Two of these, one on each face, carry the heater plate of a pipe welder and guard its live ends: 100,000 a year. They should pass little heat backwards. Datum: centre of the seat on the control box, x forward, z up.

- Seat: 43 mm wide, 75 mm high, with M4 threads 16 mm to each side at z ±30.
- Plate: 13 mm thick, 72 mm high, centred. Two ears start at x 31, with 4.5 mm holes through at x 38, z ±30. Between the ears it starts at x 41.
- A small clip on one face, from x 39.7 to 50.7 and within 4.5 mm of the centreline, must come off with the guards in place.

A side push of 60 N acts on the plate at x 137.5. The plate reaches 300 °C. No 12 mm finger may get in from any side.

One pressing serves both faces, so one progressive die makes all 100,000. It is S355, 1.2 mm thick and zinc plated: a web 45 mm long, a 15 mm flange for the seat, and a lip along the top and bottom.

The side push puts 60 × 137.5 / 14.2 = 581 N into one web. With 8.9 mm to the screws, the flange's bend sees 581 × 8.9 / 18 = 287 MPa, so ordinary soft strip would give way.

The lips reach 8.3 mm over a 13 mm plate, so a facing pair laps by 3.6 mm and closes the sides. To pass each other, the shields sit 0.7 mm above and below centre. The 7 mm slots at the plate and the offset flange holes allow for that.

Thirty-three staggered 4 mm holes cut the heat path and let air in. A notch 9 mm deep in the front edge frees the clip.

The model, in CadQuery:

```python
"""Shield. The web's inner face is z = 0 and the flange's seat x = 0; the lips point to +z, the flange to -z.
The brief's height runs along y here, and its datum lies at (0, -0.7, 6.5)."""

import cadquery as cq

SIDES = (-1, 1)
M4_CLEAR = 4.5
PAD_L = 75
PAD_W = 43
PAD_T = 2
PAD_R = 4
SHIELD_L, SHIELD_H, SHIELD_LIP = 45, 81, 9.5
SHIELD_T, SHIELD_R = 1.2, 1  # thickness and inside radius
SHIELD_SHIFT = 0.7  # each shield stands off the middle, so that the lips lap
FLANGE_SCREW_Y, FLANGE_SCREW_Z, FLANGE_HOLE = 16, 30, 5
HOLE_D, HOLE_X, HOLE_PITCH, HOLE_ROW, HOLE_COLUMNS, HOLE_ROWS = 4, 9.5, 8, 7, 3, 11
NOTCH_DEPTH, NOTCH_FLOOR, NOTCH_MOUTH, NOTCH_R = 9, 29, 41, 3
SLOT_L = 7
PLATE_T = 13
PLATE_SCREW_X, PLATE_SCREW_Z = 40, 30  # M4 through both shields; x counts from PAD_T behind the seat

SHIELD_HOLES = [(HOLE_X + HOLE_PITCH * (i + (j + 1) % 2 / 2), HOLE_ROW * (j - HOLE_ROWS // 2)) for i in range(HOLE_COLUMNS) for j in range(HOLE_ROWS)]
SHIELD_SLOTS = [(PLATE_SCREW_X - PAD_T, s * PLATE_SCREW_Z) for s in SIDES]
SHIELD_NOTCH = [(SHIELD_L, -NOTCH_MOUTH / 2), (SHIELD_L - NOTCH_DEPTH, -NOTCH_FLOOR / 2), (SHIELD_L - NOTCH_DEPTH, NOTCH_FLOOR / 2), (SHIELD_L, NOTCH_MOUTH / 2)]
LIP_START = SHIELD_T + SHIELD_R + 0.8  # the lips begin clear of the flange's bend
FLANGE_W = (PAD_W - PLATE_T) / 2
FLANGE_HOLES = [(s * FLANGE_SCREW_Z - SHIELD_SHIFT, PLATE_T / 2 - FLANGE_SCREW_Y) for s in SIDES]

# web and lips
channel = (
    cq.Workplane("XY", origin=(LIP_START, 0, -SHIELD_T))
    .box(SHIELD_L - LIP_START, SHIELD_H, SHIELD_LIP, centered=(False, True, False))
    .edges("|X and <Z")
    .fillet(SHIELD_R + SHIELD_T)
)
channel_inside = (
    cq.Workplane("XY", origin=(LIP_START, 0, 0))
    .box(SHIELD_L - LIP_START, SHIELD_H - 2 * SHIELD_T, SHIELD_LIP - SHIELD_T, centered=(False, True, False))
    .edges("|X and <Z")
    .fillet(SHIELD_R)
)

# flange and its bend
flange = (
    cq.Workplane("XY", origin=(0, 0, -FLANGE_W))
    .box(LIP_START, PAD_L, FLANGE_W, centered=(False, True, False))
    .edges("|Y and <X and >Z")
    .fillet(SHIELD_R + SHIELD_T)
)
flange_inside = (
    cq.Workplane("XY", origin=(SHIELD_T, 0, -FLANGE_W))
    .box(LIP_START - SHIELD_T, PAD_L, FLANGE_W - SHIELD_T, centered=(False, True, False))
    .edges("|Y and <X and >Z")
    .fillet(SHIELD_R)
)
flange = flange.cut(flange_inside).edges("|X and <Z").fillet(PAD_R)

notch = (
    cq.Workplane("XY")
    .polyline([(SHIELD_L, -SHIELD_H / 3), *SHIELD_NOTCH, (SHIELD_L, SHIELD_H / 3), (2 * SHIELD_L, 0)])
    .close()
    .extrude(-SHIELD_T)
    .edges("|Z")
    .edges(cq.selectors.BoxSelector((0, -NOTCH_MOUTH / 2 - 1, -SHIELD_T), (SHIELD_L + 1, NOTCH_MOUTH / 2 + 1, 0)))
    .fillet(NOTCH_R)
)

shield = (
    channel.cut(channel_inside)
    .union(flange)
    .cut(notch)
    .copyWorkplane(cq.Workplane("XY"))
    .pushPoints(SHIELD_HOLES)
    .circle(HOLE_D / 2)
    .cutBlind(-SHIELD_T)
    .copyWorkplane(cq.Workplane("XY"))
    .pushPoints(SHIELD_SLOTS)
    .slot2D(SLOT_L, M4_CLEAR, 90)
    .cutBlind(-SHIELD_T)
    .copyWorkplane(cq.Workplane("YZ"))
    .pushPoints(FLANGE_HOLES)
    .circle(FLANGE_HOLE / 2)
    .cutBlind(SHIELD_T)
)

result = shield
```
